Each roller of a mecanum wheel turns on a fixed axle between two sheet-metal lugs, whose inner faces are 84 mm apart with a 1 mm hardened washer on each. The roller runs on two plain bushes of 6 mm bore, 8 mm long, centred 36.8 mm to each side of the middle. An M4 screw comes through each 3 mm lug and its washer, and reaches 6 mm further in. When the robot leans forward, one wheel carries about 320 N, and as the roller meets the floor near its end, nearly all of it falls on one bush. Floors are indoors but get mopped, and a year's production takes 3,200 axles.

At 3,200 a year each cut counts, so the axle stays a plain bar. Bright 303 stainless at 6 mm fits the bushes as it comes, doesn't rust under a mop, and machines freely.

It is sawn 1 mm over length, and on the lathe both ends are faced to bring it to 82 mm, the room between the washers, then drilled and tapped M4. The screws draw the end faces hard against the washers, which spread the pull over the lugs.

The thread is the weak place: M4 in a 6 mm bar leaves a 1 mm wall. The bush's middle lies 4.2 mm from the axle's end, so 320 N bends it with 1,350 N mm. The threaded section has a modulus of 17 mm³, which gives about 80 MPa, well under the steel's yield of some 200 MPa.

The ends get only a 0.15 mm chamfer, because the face left outside the thread is just 1 mm wide.

CAD program (build123d, mm):

```python
"""Roller axle. Its ends are drawn against two hardened washers, which spread the screws' pull over the lugs."""

from build123d import *

ROLLER_AXLE_D = 6
ROLLER_AXLE_L = 82
ROLLER_WASHER_T = 1
STAR_T = 3
PITCH = {2.5: 0.45, 3: 0.5, 4: 0.7, 5: 0.8, 6: 1}
UP = (0, 0, 1)
DOWN = (0, 0, -1)


def half_section(*points):
    """Half section of a round piece on the XZ plane, from corners (diameter, z) or (diameter, z, chamfer)."""
    spots, outline = [Vector(p[0] / 2, p[1]) for p in points], []
    for k, point in enumerate(points):
        here, neighbours = spots[k], (spots[k - 1], spots[(k + 1) % len(spots)])
        outline += [here + (other - here).normalized() * point[2] for other in neighbours] if len(point) > 2 else [here]
    with BuildSketch(Plane.XZ) as section:
        with BuildLine():
            Polyline(*outline, close=True)
        make_face()
    return section.sketch


def ring_section(outside, bore, z0, z1, edge=0.0):
    """Half section of a plain ring, or of a disc if the bore is 0."""
    out, inner = (edge,) if edge else (), (edge,) if edge and bore else ()
    return half_section((bore, z0, *inner), (outside, z0, *out), (outside, z1, *out), (bore, z1, *inner))


def facing(point, way):
    """The mouth of a hole or the seat of a screw, with z pointing out of the work."""
    return Location(Plane(point, z_dir=way))


def cut(spots, *outline):
    """Takes the solid of this outline (diameter, z) out of the piece that is being built, at each spot."""
    tool = Solid.revolve(Face(Wire.make_polygon([(d / 2, 0, z) for d, z in outline])), 360, Axis.Z)
    add([spot * tool for spot in spots], mode=Mode.SUBTRACT)


def tap(spots, d, engaged):
    """Blind thread for a screw that goes in so far: run-out for the tap, and the drill's point."""
    thread, core = engaged + 1.5 * PITCH[d] + 0.1, d - PITCH[d]
    floor = thread + 1.5 * PITCH[d] + 0.1
    cut(spots, (0, 0.5), (d, 0.5), (d, -thread), (core, -thread), (core, -floor), (0, -floor - core * 0.18))


half = ROLLER_AXLE_L / 2
with BuildPart() as axle:
    revolve(ring_section(ROLLER_AXLE_D, 0, -half, half, 0.15), Axis.Z)
    tap([facing((0, 0, half), UP), facing((0, 0, -half), DOWN)], 4, 10 - STAR_T - ROLLER_WASHER_T)

result = axle.part
```
